Please design the lid of a pluggable transceiver that slides into a switch's cage. Millimetres: x from centre, y rearward from the cage stop, z up; the top is at z 11.45.

- Frame: rims at z 10.4, 13.5 across outside and 12 inside, y 1.7 to 46.5, sloping to 9.35 from y 43.8; cut down to z 6.2 between y 6.2 and 12.9, and flaring from z 8.3 up to y 5.35 and 13.75 at the rims. A fixed bridge ahead has its underside at z 10.6.
- Grounding spring: 0.1 thick band, 11.6 wide, y 3 to 5.6, 1.7 holes 6 apart. Fingers run to y 12.6: two on top, 2.2 wide, x ±2.4; one each side, z 6.3–8.2. Their tips need backing.
- Board: top z 6.15; M1.6 × 5 screw from below at y 33.9, tip z 9.4. Edge notches, inward to x ±4.65, end at y 13.5 and pass on 18 N forward.
- Chip: 0.5 W, top z 7.05, at (−0.8, 17.4), under a 7 × 7 × 3 gap pad.
- A top label, 0.1 thick.

200,000 a year.

One screw is enough if the front hooks in, so a tongue 0.6 thick and 1.1 long goes under the bridge. The lid touches the rims only ahead of the fingers and clears them by 0.1 behind. The screw therefore pulls the boss onto the board and not the lid onto the walls.

It is a zinc die casting from an open-and-shut die, 0.7 thick over the spring and 0.8 under the label, plated with nickel over copper. The boss is cored 1.55 at its mouth and 4 deep, and the screw forms its own thread over 3.25.

A tab on each side reaches down to z 8.3 and leaves a window for the side finger. A rest and two cheeks back the fingers' tips. Two keys stand in the board's notches and take the connector's push.

A pedestal comes down to z 9.6, which squeezes the pad from 3 to 2.55. The label lies in a 0.15 recess, clear of the cage.

The part in CadQuery (millimetres):

```python
"""Lid."""

import math

import cadquery as cq

CORE_DRAFT = 1
POCKET_DRAFT = 2
EDGE_R = 0.3
SEAM_GAP = 0.05
TAIL_H = 8.55
TAIL_L = 47.5
BELLY = 2.9
TAIL_TOP = BELLY + TAIL_H
FLOOR_END = TAIL_L - 10.4
BOARD_W, BOARD_T, BOARD_Z = 11.4, 1.0, BELLY + 2.25
BOARD_TOP = BOARD_Z + BOARD_T
KEY_Y = 13.5
KEY_L = 1.6
BRIDGE_END = 1.7
BRIDGE_Z = 10.6
SEAM = 10.4
TAPER_Y = 43.8
TIP_HIGH = 10.1
LID_END = 46.5
LID_END_Z = 9.35
WINDOW_Y, WINDOW_END, WINDOW_LOW, WINDOW_HIGH, TAB_FLARE = 6.2, 12.9, 6.2, 8.3, 0.85
SCREW_Y = 33.9
LID_BOSS_D = 3.3
PILOT_D = 1.55
PILOT_L = 4
PEG_D = 1.6
PEG_RIM = 0.25
PEG_HEAD_T = 0.3
LID_W, LID_T, TONGUE_L, TONGUE_T = 13.4, 0.7, 1.1, 0.6
FINGER_PITCH = 4.8
TOP_WINDOW_W = 2.6
SPRING_W = 11.6
SPRING_T = 0.1
SPRING_Y = 3
BAND_L = 2.6
SPRING_Z = TAIL_TOP - LID_T
TIP_REST, CHEEK_X, CHEEK_Y, CHEEK_LOW = 11.7, 5.05, SPRING_Y + BAND_L + 0.2, BOARD_TOP + 0.25  # what the fingers bear on
PIN_PITCH = 6
RECESS_W, RECESS_Y, RECESS_END, RECESS_DEPTH, RECESS_CORNER = 11, 13.9, 42.4, 0.15, 2
PHY_X, PHY_Y, PHY_W, PHY_H = -0.8, 17.4, 7, 0.9
PAD_T, PAD_SQUEEZE = 3, 0.45


def side(x):
    return cq.Workplane("YZ", origin=(x, 0, 0))


def level(z):
    return cq.Workplane("XY", origin=(0, 0, z))


def patch(z, u0, u1, v0, v1):
    """A rectangle between two pairs of bounds, at a level."""
    return level(z).center((u0 + u1) / 2, (v0 + v1) / 2).rect(u1 - u0, v1 - v0)


def drafted(z, u0, u1, v0, v1, height, draft):
    """A block on such a rectangle, narrowing by the draft towards its far end."""
    inset = 2 * abs(height) * math.tan(math.radians(draft))
    return (
        patch(z, u0, u1, v0, v1)
        .workplane(offset=height)
        .rect(u1 - u0 - inset, v1 - v0 - inset)
        .loft(ruled=True)
    )


def pegs(pitch, diameter, grip, staked):
    """Two pegs up through what they hold; staking spreads each end into a head of the same volume."""
    head = diameter + 2 * PEG_RIM
    length = grip + (0 if staked else PEG_HEAD_T * (head / diameter) ** 2)
    pair = level(0).rarray(pitch, 1, 2, 1).circle(diameter / 2).extrude(length)
    if staked:
        pair = pair.union(level(grip).rarray(pitch, 1, 2, 1).circle(head / 2).extrude(PEG_HEAD_T))
    return pair


def seam_line(gap=0):
    """The joint between body and lid, front to rear; the lid rests only at the front, so that the screw clamps the board."""
    return [(BRIDGE_END + gap, SEAM), (WINDOW_Y - TAB_FLARE + gap, SEAM), (WINDOW_Y + gap, WINDOW_HIGH), (WINDOW_END - gap, WINDOW_HIGH),
            (WINDOW_END + TAB_FLARE - gap, SEAM + 2 * gap), (TAPER_Y, SEAM + 2 * gap), (LID_END - gap, LID_END_Z + 3 * gap)]


LID_END_TOP = TIP_HIGH + (TAIL_TOP - TIP_HIGH) * (TAIL_L - LID_END) / (TAIL_L - TAPER_Y)


def label_outline(margin):
    x, y0, y1 = RECESS_W / 2 - margin, RECESS_Y + margin, RECESS_END - margin
    corners = [(-x + RECESS_CORNER, y0), (x, y0), (x, y1), (-x, y1), (-x, y0 + RECESS_CORNER)]
    return cq.Sketch().polygon(corners + corners[:1]).vertices().fillet(0.5)


staked = True

start, inner, cheek, rim = BRIDGE_END + SEAM_GAP, SPRING_W / 2 + 0.1, SPRING_W / 2 - SPRING_T - 0.03, SEAM + 2 * SEAM_GAP
lid = (
    side(0)
    .polyline(seam_line(SEAM_GAP) + [(LID_END - SEAM_GAP, LID_END_TOP), (TAPER_Y, TAIL_TOP), (start, TAIL_TOP)])
    .close()
    .extrude(LID_W / 2, both=True)
    .edges()
    .filter(lambda e: abs(e.Center().x) > inner and e.Center().z > SEAM + 0.5 and e.Length() > 2)
    .fillet(EDGE_R)
)

# Underside: room for the grounding spring, a rest under its top fingers' tips, cheeks behind the side ones, and two keys
lid = (
    lid
    .cut(patch(SPRING_Z, -inner, inner, SPRING_Y - 0.3, CHEEK_Y).extrude(WINDOW_LOW - SPRING_Z))
    .cut(patch(SPRING_Z, -CHEEK_X, CHEEK_X, CHEEK_Y, TIP_REST).extrude(WINDOW_LOW - SPRING_Z))
    .cut(patch(SPRING_Z - LID_T, -CHEEK_X, CHEEK_X, TIP_REST, WINDOW_END + TAB_FLARE).extrude(WINDOW_LOW - SPRING_Z))
)
key_rear = KEY_Y + (CHEEK_LOW - BOARD_TOP) / 2
cheeks = drafted(CHEEK_LOW, CHEEK_X, cheek, CHEEK_Y, key_rear, SPRING_Z - CHEEK_LOW, -CORE_DRAFT).mirror("YZ", union=True)
keys = (  # the rear face leans, to follow the lid's swing
    side(CHEEK_X)
    .polyline([(KEY_Y - KEY_L, CHEEK_LOW), (KEY_Y - KEY_L + 0.1, BOARD_TOP - 0.8), (KEY_Y - 0.4, BOARD_TOP - 0.8),
               (key_rear, CHEEK_LOW)])
    .close()
    .extrude(cheek - CHEEK_X)
    .mirror("YZ", union=True)
)
lid = lid.union(cheeks).union(keys)

# The spring's pegs, the tongue, lips, heat pedestal and cored screw boss
spring_pegs = (
    pegs(PIN_PITCH, PEG_D, SPRING_T, staked)
    .rotate((0, 0, 0), (1, 0, 0), 180)
    .translate((0, SPRING_Y + BAND_L / 2, SPRING_Z))
)
tongue = (
    side(0)
    .polyline([(start - TONGUE_L, BRIDGE_Z - TONGUE_T), (SPRING_Y - 0.3, BRIDGE_Z - TONGUE_T), (SPRING_Y - 0.3, BRIDGE_Z),
               (start - TONGUE_L + BRIDGE_Z - SEAM, BRIDGE_Z), (start - TONGUE_L, SEAM)])
    .close()
    .extrude(BOARD_W / 2, both=True)
)
lips = drafted(rim, inner - 0.7, inner, WINDOW_END + 2, FLOOR_END - 0.5, -LID_T, POCKET_DRAFT).mirror("YZ", union=True)
pedestal = (
    level(SPRING_Z)
    .center(PHY_X, PHY_Y)
    .rect(PHY_W + 0.4, PHY_W + 1.4)
    .extrude(BOARD_TOP + PHY_H + PAD_T - PAD_SQUEEZE - SPRING_Z)
    .edges("|Z")
    .fillet(0.5)
)
boss = level(BOARD_TOP).center(0, SCREW_Y).circle(LID_BOSS_D / 2).extrude(rim - BOARD_TOP, taper=-POCKET_DRAFT)
pilot = level(BOARD_TOP).center(0, SCREW_Y).circle(PILOT_D / 2).extrude(PILOT_L, taper=CORE_DRAFT)
lid = lid.union(spring_pegs).union(tongue).union(lips).union(pedestal).union(boss).cut(pilot)

# Top: windows for the grounding fingers, and the label's recess
windows = (
    level(TAIL_TOP)
    .center(0, (WINDOW_Y + WINDOW_END) / 2 + 0.1)
    .rarray(FINGER_PITCH, 1, 2, 1)
    .rect(TOP_WINDOW_W, WINDOW_END - WINDOW_Y)
    .extrude(-LID_T - SPRING_T)
)
recess = level(TAIL_TOP).placeSketch(label_outline(0)).extrude(-RECESS_DEPTH)

result = lid.cut(windows).cut(recess)
```
